Backup cells in a robot's base are reached through a small side opening with a flat steel cover. The joint needs a seal that survives the cover's removal at each change of cells.

- Cover: 90 × 114 mm, 4 mm thick, corners 8.
- Opening: 64 × 88 mm, corners 6, to be kept clear.
- Screws: four M4, at (±37, ±49) from the centre, with nothing in between.
- The wall round the opening is a painted casting left as it came from the mould, so it is not truly flat.
- Floor-washing splashes and dust reach it. No pressure, no oil.

One per robot, 300 robots a year.

An unmachined wall with screws only at the corners rules out a thin hard sheet, which would leak over the hollows between them. Closed-cell foam follows the surface under little force, and does not soak up water.

I take it 4 mm thick and let the cover press it down by 1.3 mm, about a third. That travel takes up the casting's unevenness, and the foam springs back when the cover comes off.

Foam alone, though, wouldn't stop the cover at 1.3 mm. An M4 screw tightened to only 1 N m pulls about 1.2 kN, which would crush the foam at the corners, and it might then not seal again after a change of cells. So the four screw holes are 8 mm, not the 4.5 mm that would clear the screws alone, and each takes a steel sleeve round the screw, 8 mm outside, 4.5 mm bore and 2.7 mm long, for the cover to be tightened against. I ask for four of these sleeves on the robot's parts list, beside the cover's screws.

The frame matches the cover outside and the opening inside, 13 mm wide all round. The screw holes sit in the corners, where the frame is broadest; at 8 mm they still leave 4 mm of foam outside them and 5.5 mm toward the opening. Laser cutting from sheet needs no tool.

CAD program (build123d, mm):

```python
"""Battery gasket."""

import math
from collections import namedtuple
from build123d import *

def grid(xs, ys):
    return [(x, y) for x in xs for y in ys]


BATTERY_SLEEVE_D = 8  # outside of the steel sleeve round each M4 screw; it is 2.7 long and stops the cover
BATTERY_SIZE = (90, 114)
BATTERY_WINDOW = (64, 88)
BATTERY_SPOTS = grid((-37, 37), (-49, 49))
FOAM_T = 4


def outline(corners, plane=Plane.XY, inset=0.0):
    """A face through corners (x, y) or (x, y, radius), drawn in by inset all round."""
    points = [Vector(c[0], c[1]) for c in corners]
    turn = math.copysign(1, sum(a.cross(b).Z for a, b in zip(points, points[1:] + points[:1])))
    bends = []
    for k, corner in enumerate(corners):
        back, on = (points[k - 1] - points[k]).normalized(), (points[(k + 1) % len(points)] - points[k]).normalized()
        half, bisector = math.radians(back.get_angle(on)) / 2, (back + on).normalized()
        convex = turn * math.copysign(1, on.cross(back).Z)
        at = points[k] + bisector * (convex * inset / math.sin(half))
        radius = max(corner[2] - convex * inset, 0.5) if len(corner) > 2 and corner[2] else 0
        leg = radius / math.tan(half)
        bends.append([at + back * leg, at + bisector * (radius / math.sin(half) - radius), at + on * leg] if radius else [at])
    edges = []
    for bend, following in zip(bends, bends[1:] + bends[:1]):
        edges += [Edge.make_three_point_arc(*bend)] if len(bend) > 1 else []
        edges.append(Edge.make_line(bend[-1], following[0]))
    return plane * Face(Wire(edges))


def oblong(size, radius, centre=(0, 0)):
    """The corners of a rectangle, rounded if a radius is given."""
    return [(centre[0] + i * size[0] / 2, centre[1] + j * size[1] / 2, radius) for i, j in ((-1, -1), (1, -1), (1, 1), (-1, 1))]


Flat = namedtuple("Flat", "corners thickness holes windows", defaults=((),))


def sized(spots, d, centre=(0, 0)):
    return [(x + centre[0], y + centre[1], d) for x, y in spots]


BATTERY_GASKET = Flat(oblong(BATTERY_SIZE, 8), FOAM_T, sized(BATTERY_SPOTS, BATTERY_SLEEVE_D), [oblong(BATTERY_WINDOW, 6)])
flat = BATTERY_GASKET

with BuildPart() as piece:
    with BuildSketch():
        add(outline(flat.corners))
        for x, y, d in flat.holes:
            with Locations((x, y)):
                Circle(d / 2, mode=Mode.SUBTRACT)
        for window in flat.windows:
            add(outline(window), mode=Mode.SUBTRACT)
    extrude(amount=flat.thickness)

result = piece.part
```
